We need the piece of case wall that forms the front and one side of a bench laser marker, 400 a year. Origin: the case's outer rear corner at bench level, x forward, z up.

The case is 420 x 355 mm outside, with R10 upright corners, and its walls run from z 10 to 128. Your piece covers the side at y 355 from x 150 forward, and the front at x 420 from y 50 across. At both ends it is joined flush to the other shell, which is 3 mm aluminium 5052. Ledges for lid and floor are welded inside at z 13 to 19 and 112 to 118.

The front takes four 22 mm panel switches with anti-turn lugs, at y 90, 150, 200 and 250, z 78. The side takes a GX16 socket at x 172, z 90. It also lets in 40 m³/h of cooling air between x 190 and 390, through at least 4000 mm². Mains parts lie behind, so no air opening may be wider than 6 mm.

Since the shell is welded to 5052 sheet and must end flush with it, I use the same 3 mm 5052-H32. It is laser-cut flat with all its openings, then bent once at the corner to 10 mm outside radius. The ends are plain butt edges, so the seams can be ground flush. The top rim gets a 2 mm rounding after welding, and powder coat covers the seams.

The switch holes are 22.3 mm, each with a 3.2 mm notch at the top for the lug, so a twisted key or stop button can't turn its body. The socket's hole is 16.2 mm.

Air enters through 16 upright slots, 5 x 56 mm with round ends, at 12 mm pitch. They give 16 x 275 = 4,400 mm², and 40 m³/h passes at about 2.5 m/s. The 7 mm webs keep the wall stiff. The slots run from z 44 to 100, clear of both rows of ledges.

CAD program (CadQuery, mm):

```python
"""Front shell."""

import cadquery as cq

BASE_L, BASE_W, BASE_H, BASE_R, RIM_R = 420, 355, 118, 10, 2
FOOT_H = 10
SHEET = 3
SEAM_X, SEAM_Y = 150, 50  # the butt welds in the far and front walls
TABLE_Z = FOOT_H + BASE_H
MID_X, MID_Y = BASE_L / 2, BASE_W / 2
SOCKET_HOLE = 16.2
SWITCH_YS, SWITCH_Z = (90, 150, 200, 250), 78  # stop, key, scanner, laser start
SWITCH_HOLE, SWITCH_NOTCH = 22.3, (3.2, 24.1)  # IEC 60947-5-1
INTERLOCK_AT = (172, 90)  # GX16 socket for a guard's switch, in the far wall
VENT_XS, VENT_Z, VENT = range(200, 381, 12), 72, (56, 5)  # air inlet in the far wall


def shell_walls():
    """The ring of walls with its rounded rim, parted at the two seams."""
    base = cq.Workplane("XY", origin=(MID_X, MID_Y, FOOT_H))
    inside = (
        base.rect(BASE_L - 2 * SHEET, BASE_W - 2 * SHEET)
        .extrude(BASE_H)
        .edges("|Z")
        .fillet(BASE_R - SHEET)
    )
    ring = (
        base.rect(BASE_L, BASE_W)
        .extrude(BASE_H)
        .edges("|Z")
        .fillet(BASE_R)
        .faces(">Z")
        .edges()
        .fillet(RIM_R)
        .cut(inside)
    )
    front = cq.Workplane("XY", origin=(SEAM_X, SEAM_Y, 0)).box(
        2 * BASE_L - SEAM_X, 2 * BASE_W - SEAM_Y, 2 * TABLE_Z, centered=False
    )
    return ring.intersect(front)


def switch_holes():
    """In (y, z), each with the notch that keeps its switch from turning."""
    notch_h = SWITCH_NOTCH[1] - SWITCH_HOLE / 2
    return (
        cq.Workplane("YZ", origin=(BASE_L, 0, 0))
        .pushPoints([(y, SWITCH_Z) for y in SWITCH_YS])
        .circle(SWITCH_HOLE / 2)
        .extrude(-SHEET)
        .pushPoints([(y, SWITCH_Z + notch_h / 2) for y in SWITCH_YS])
        .rect(SWITCH_NOTCH[0], notch_h)
        .extrude(-SHEET)
    )


far_wall = cq.Workplane("XZ", origin=(0, BASE_W, 0))
socket_hole = far_wall.pushPoints([INTERLOCK_AT]).circle(SOCKET_HOLE / 2).extrude(SHEET)
vents = far_wall.pushPoints([(x, VENT_Z) for x in VENT_XS]).slot2D(*VENT, 90).extrude(SHEET)

result = shell_walls().cut(switch_holes()).cut(socket_hole).cut(vents)
```
